A cart's main control cabinet hangs on an upright wall between two cross beams. One wall a year. Heights are from the floor, widths from the wall's middle.

- Beam faces to weld to: at ±450. Underside of the deck above: 590. Keep at least 40 from the floor.
- Cabinet back: 780 × 370, centred at height 273, sheet 2 mm thick. With its contents it weighs about 30 kg.
- Its four M8 screws enter from the cabinet's side at ±360, at heights 218 and 408. With the cabinet in place, nobody can reach behind the wall.
- Four oval cable entries, 120 × 50, at ±80 and ±250, height 158. Their rubber sleeves reach 15 mm back from the inside of the cabinet's sheet.

Since nobody can hold a nut behind this wall, it must carry the threads itself. That decides the thickness more than the 30 kg does. At 12 mm, an M8 thread has more than nine turns in the plate.

The same 12 mm suits the cable entries: with the cabinet's 2 mm sheet it makes 14, and the 15 mm sleeve covers both cut edges.

It is one flat plate of S235, 900 × 540 mm, laser-cut with the four oval openings. The screw holes are drilled and tapped in a jig. It welds to both beams and to the deck, and its lower edge stays free, 50 mm above the floor.

The part in build123d (millimetres):

```python
"""Main wall. Carries the main cabinet, between the cross beams.
Drawn lying flat: x is measured from the wall's middle, y is the height from the floor, and z is the thickness."""

from build123d import *

DECK_Z = 600
CLEARANCE = 50
DECK_T = 10
WEB_T = 12
UNDER_Z = DECK_Z - DECK_T
CROSS_X = 450
CAB_Z = 273
ENTRY = (120, 50)
ENTRY_V = -115
MAIN_ENTRIES = (-250, -80, 80, 250)
MAIN_SCREWS = [(u * 360, v) for u in (-1, 1) for v in (-55, 135)]  # M8


def shifted(points, x, y=0):
    return [(x + u, y + v) for u, v in points]


def span(u0, u1, v0, v1):
    """A rectangle between two corners."""
    with BuildSketch(mode=Mode.PRIVATE) as s:
        with Locations((u0, v0)):
            Rectangle(u1 - u0, v1 - v0, align=Align.MIN)
    return s.sketch


def circles(points, diameter):
    with BuildSketch(mode=Mode.PRIVATE) as s:
        with Locations(*points):
            Circle(diameter / 2)
    return s.sketch


def slots(points, length, width, rotation=0):
    with BuildSketch(mode=Mode.PRIVATE) as s:
        with Locations(*points):
            SlotOverall(length, width, rotation=rotation)
    return s.sketch


with BuildPart() as p:
    with BuildSketch():
        add(span(-CROSS_X, CROSS_X, CLEARANCE, UNDER_Z))
        add(slots([(u, CAB_Z + ENTRY_V) for u in MAIN_ENTRIES], *ENTRY), mode=Mode.SUBTRACT)
        add(circles(shifted(MAIN_SCREWS, 0, CAB_Z), 8), mode=Mode.SUBTRACT)
    extrude(amount=WEB_T)

result = p.part
```
